- Carries the name, lot number and expiry date of a single-use laboratory flask.
- It sits on the flask's flat, clear polystyrene underside, in a recess 0.7 mm deep. The flask slides about on steel shelves, and the print mustn't touch them.
- Free strip, from its lower left corner: 78 mm long and 12 mm wide. Beyond it are a standing rim, a raised tab and the user's own label, and the rest of the face is needed for looking at cells.
- Must survive gamma sterilising, wiping with 70% ethanol, and damp air from 4 to 40 °C.
- 300,000 a year, put on after assembly.

Paper would suffer from damp and ethanol, so the label is clear PET film with its own adhesive. Being clear, it hides little of what lies behind it.

At 75 × 10.5 mm it uses most of the free strip and leaves 3 mm in length and 1.5 mm in width for placing it. The film is 0.05 mm thick, so in a 0.7 mm recess its face stays 0.65 mm off the shelf. The corners are rounded to 1.5 mm, because a wiping cloth lifts a sharp corner first. A steel-rule die cuts the outline from self-adhesive film.

The part in build123d (millimetres):

```python
"""Label, built about the middle of its outer face, not from the strip's corner; +z points to the adhesive side."""

from build123d import *

label_l = 75
label_w = 10.5
label_t = 0.05
label_r = 1.5

with BuildPart() as label:
    with BuildSketch():
        RectangleRounded(label_l, label_w, label_r)
    extrude(amount=label_t)

result = label.part
```
